Design the top of a tracked vehicle's hull, 20 a year. It fits between hull sides 1,508 mm apart. Measured back from the nose plate, their top edge is level to 3,197 mm, drops 64 mm by 3,242 and runs level to the end at 3,772.

Three bays must open upward for service, each closed by a bolted hatch. The front bay holds batteries and controls from 392 to 772 mm, 530 either side of the centre line, and the floor must be reached from 122 on. A bulkhead stands at 832. The power pack lifts out whole: 1,232 to 2,872, 555 either side. The cooler lifts out too: 3,324 to 3,604, 626 either side. An antenna with four M8 bolts on an 80 mm square stands at 992, 640 to the left, with an M20 cable gland. Two lift rams pull on the nose 285 mm either side of centre, just below this part, with up to 88 kN each.

One sheet of 8 mm S355 follows the hull sides' edge with two bends of 18 mm inner radius, so the step needs no cross seam. It is laser cut, bent and welded between the sides.

The openings follow what must pass. The front one runs from 92 to 792 mm and is 1,200 wide. The engine's runs from 1,152 to 3,062 and is 1,260 wide, which leaves the pack 75 mm a side. The cooler's is 1,260 wide as well, only 4 mm a side at its ears, so it has to be lowered with care.

Ahead of the front opening only a 92 mm strip is left to take the rams' load across to the hull sides. The two corners there are therefore rounded to 200 mm, which leads the load round; all others have 15 mm. Hatch bolts go into M8 threads in the plate itself, 22 mm outside each opening, so there are no loose nuts underneath.

The part in OpenSCAD (millimetres):

```openscad
// Deck. +x to the rear, -y to the left; x = 0 lies 682 behind the nose plate, and z = 0 on the ground.

$fn = 96;
eps = 0.1;

SIDES = [-1, 1];
PLATE = 8;
STERN_X = 3090;
BOX_Z = 1512;
DECK_Z = 1576;
TUB_W = 754;
DECK_X = -682;
REAR_STEP_X = [2515, 2560];
BEND_R = 18;  // inner radius of each bend
HATCH_LAP = 44;
HATCH_BOLT = 8;
OPENING_R = 15;
NOSE_OPENING_R = 200;  // the two corners behind the nose lead the lift rams' load round into the hull sides
// front and rear x, half width, skin z, bolts per side, radius of the corners ahead
OPENINGS = [
    [-590, 110, 600, DECK_Z, 4, NOSE_OPENING_R],  // front
    [470, 2380, 630, DECK_Z, 8, OPENING_R],       // engine
    [2630, 3020, 630, BOX_Z, 3, OPENING_R],       // cooler
];
ANTENNA_AT = [310, -640];
ANTENNA_BOLT = 40;
GLAND_D = 20;

function arc(centre, r, from, to, steps = 24) =
    [for (i = [0:steps]) let (a = from + (to - from) * i / steps) centre + r * [cos(a), sin(a)]];

function reversed(points) = [for (i = [len(points) - 1:-1:0]) points[i]];

function corners(x, y, about = [0, 0]) = [for (i = SIDES, j = SIDES) about + [i * x, j * y]];

// The bent strip's line in x and z, at a depth under the skin.
function trace(depth) =
    let (
        turn = atan2(DECK_Z - BOX_Z, REAR_STEP_X[1] - REAR_STEP_X[0]),
        outer_r = BEND_R + PLATE,
        foot = [REAR_STEP_X[1] + BEND_R * tan(turn / 2), BOX_Z + BEND_R],
        head = [REAR_STEP_X[0] - outer_r * tan(turn / 2), DECK_Z - outer_r]
    )
    concat(
        [[STERN_X, BOX_Z - depth]],
        arc(foot, BEND_R + depth, 270, 270 - turn),
        arc(head, outer_r - depth, 90 - turn, 90),
        [[DECK_X, DECK_Z - depth]]
    );

function hatch_bolts(opening) =
    let (
        x0 = opening[0] - HATCH_LAP / 2,
        x1 = opening[1] + HATCH_LAP / 2,
        w = opening[2] + HATCH_LAP / 2,
        count = opening[4]
    )
    concat(
        [for (k = [0:count - 1], side = SIDES) [x0 + (x1 - x0) * k / (count - 1), side * w]],
        [for (x = [x0, x1], side = SIDES) [x, side * w / 3]]
    );

module section() {
    polygon(concat(trace(0), reversed(trace(PLATE))));
}

module through_plate(z) {
    translate([0, 0, z - PLATE - eps])
        linear_extrude(PLATE + 2 * eps)
            children();
}

module bore(points, z, d) {
    through_plate(z)
        for (p = points)
            translate(p)
                circle(d = d);
}

module opening_outline(x0, x1, w, ahead) {
    hull()
        for (side = SIDES) {
            translate([x0 + ahead, side * (w - ahead)])
                circle(ahead, $fn = 240);
            translate([x1 - OPENING_R, side * (w - OPENING_R)])
                circle(OPENING_R);
        }
}

module deck() {
    difference() {
        rotate([90, 0, 0])
            linear_extrude(2 * TUB_W, center = true)
                section();
        for (o = OPENINGS) {
            through_plate(o[3])
                opening_outline(o[0], o[1], o[2], o[5]);
            bore(hatch_bolts(o), o[3], HATCH_BOLT);
        }
        bore(corners(ANTENNA_BOLT, ANTENNA_BOLT, ANTENNA_AT), DECK_Z, 8);
        bore([ANTENNA_AT], DECK_Z, GLAND_D);
    }
}

deck();
```
